The current-carrying neck of a robot welding torch needs an outer cover that takes spatter and knocks and also carries the gas nozzle's collar. The cover itself must stay dead.

Measure along the neck from its rear end. The neck with its insulating sleeving is 17.6 mm in diameter. It is straight to 170 mm, bends by 30° on 50 mm radius, then runs straight for 30 mm to its end at 226 mm. The neck's end face and the tip holder beyond it are live.

At the rear, a live brass nut ends at 29 mm. From there to 54 mm an insulating body with a 20.2 mm bore surrounds the neck and should support the cover. At the front, the collar is a press fit with a bore of 19.95 mm, and needs 9 mm of straight length. Heat near the arc is considerable. Make 1,000 a year.

I use stainless tube, 20 mm outside and 18 inside. It slips over the sleeved neck with 0.2 mm all round, and into the insulating body with 0.1 mm. Grade 304 stands the heat without plating, and a polished surface gives spatter little hold.

The jacket starts at 34 mm, 5 mm clear of the live nut and with 20 mm inside the body. It stops 3 mm short of the neck's end. The front straight is then 27 mm long, ample for the collar's 9 mm.

A rigid tube this close could not be pushed round a finished 30° bend. So it is slid on while both tubes are straight, and they are bent together on 50 mm radius. The neck inside also supports the 1 mm wall.

The tube is bought ground to h8, at most 0.033 mm under size, so a collar of nominal bore grips by at least 0.017 mm with no machining of the seat.

The model, in FreeCAD:

```python
"""Neck jacket. The neck's rear end is at z = 141, so the jacket's start at 34 mm is z = 175."""

import FreeCAD as App
import Part
from FreeCAD import Vector

NECK_START = 141
NECK_STRAIGHT = 170
NECK_R = 50
NECK_ANGLE = 30
NECK_END = 30
JACKET_D = 20
JACKET_BORE = 18
JACKET_START = 175
JACKET_SHORT = 3


def neck_end(beyond=NECK_END):
    centre = App.Placement(Vector(-NECK_R, 0, NECK_START + NECK_STRAIGHT),
                           App.Rotation(Vector(0, 1, 0), -NECK_ANGLE))
    return centre * App.Placement(Vector(NECK_R, 0, beyond), App.Rotation())


def disc(diameter):
    return Part.Face(Part.Wire(Part.makeCircle(diameter / 2)))


outside = JACKET_D
bore = JACKET_BORE
start = JACKET_START
beyond = -JACKET_SHORT

ring = disc(outside).cut(disc(bore)).Faces[0]
bend_start = Vector(0, 0, NECK_START + NECK_STRAIGHT)

straight = ring.translated(Vector(0, 0, start)).extrude(bend_start - Vector(0, 0, start))
bend = ring.translated(bend_start).revolve(
    bend_start - Vector(NECK_R, 0, 0), Vector(0, -1, 0), NECK_ANGLE)
end = ring.transformed(neck_end(0).toMatrix()).extrude(
    neck_end(NECK_END + beyond).Base - neck_end(0).Base)

result = straight.fuse([bend, end]).removeSplitter()
Part.show(result)
```
